Please design the hold-down for the battery of a tracked robot; 60 a year. The pack weighs 33 kg, is 214 mm long and 340 wide, and stands on a sponge pad that must stay squeezed. Datum: middle of its flat top, x along the robot, y across.

Two lugs, 12.7 mm thick and level with the battery's top, are welded to the hull's walls. Each has M6 threads through it at x ±25, y ±178.9. The walls are 370.5 apart. Terminals 22 mm across stand at x 86, y ±110.

A fuse box, 30 mm tall, must sit on your part. Its 3 mm feet take M4 × 8 screws at x ±33, y 40. The cover's underside is 43.8 mm above the battery. Allow for 3 g upward as the robot drops off a kerb, about 970 N.

A flat bar across the battery does the whole job, so it is laser-cut from 6.35 mm aluminium 6061 and only the fuse box's two M4 holes are tapped afterwards.

It is 80 mm wide, which takes the fuse box's feet and stays 35 mm clear of the terminals. With 970 N spread over the 358 mm between screws, the bending moment is 970 × 0.358 / 8 = 43 N·m. That gives about 85 MPa beside the tapped holes, a third of the alloy's yield.

The thickness also suits the fuse box: its screws reach 5 mm past the feet and stop short of the battery. Strap and box together leave 7 mm under the cover.

At 368.5 mm long it drops between the walls with 1 mm at each end. A round hole for the M6 screw would leave only 2 mm of metal at the end, so the four holes are slots that run out through it. They also forgive a lug welded slightly too far out.

The part in OpenSCAD (millimetres):

```openscad
// Battery strap.

$fn = 96;

function both(half) = [-half, half];

CLEAR_6 = 6.6;
PLATE = 4.76;
HULL_W = 380;
INSIDE = HULL_W / 2 - PLATE;
BAR_T = 12.7;
STRAP_W = 80;
STRAP_T = 6.35;
STRAP_SCREW_X = both(25);
STRAP_LUG_Y = INSIDE - BAR_T / 2;
FUSE_BOX_LENGTH = 50;
FUSE_BOX_Y = 40;  // on the battery's strap
UNIT_EAR = 8;
eps = 0.01;

module rounded_rectangle(size, radius) {
    offset(r = radius)
        square([size[0] - 2 * radius, size[1] - 2 * radius], center = true);
}

// Slot along y, with its length between the end centres.
module slot(length, width) {
    hull()
        for (y = both(length / 2))
            translate([0, y]) circle(d = width);
}

module strap() {
    difference() {
        linear_extrude(STRAP_T)
            rounded_rectangle([STRAP_W, 2 * (INSIDE - 1)], 5);

        // Lug screw slots, open at the strap's ends
        for (x = STRAP_SCREW_X, y = both(STRAP_LUG_Y + 5))
            translate([x, y, -eps])
                linear_extrude(STRAP_T + 2 * eps)
                    slot(10, CLEAR_6);

        // Fuse box screws
        for (x = both(FUSE_BOX_LENGTH / 2 + UNIT_EAR))
            translate([x, FUSE_BOX_Y, -eps])
                cylinder(d = 4, h = STRAP_T + 2 * eps);
    }
}

strap();
```
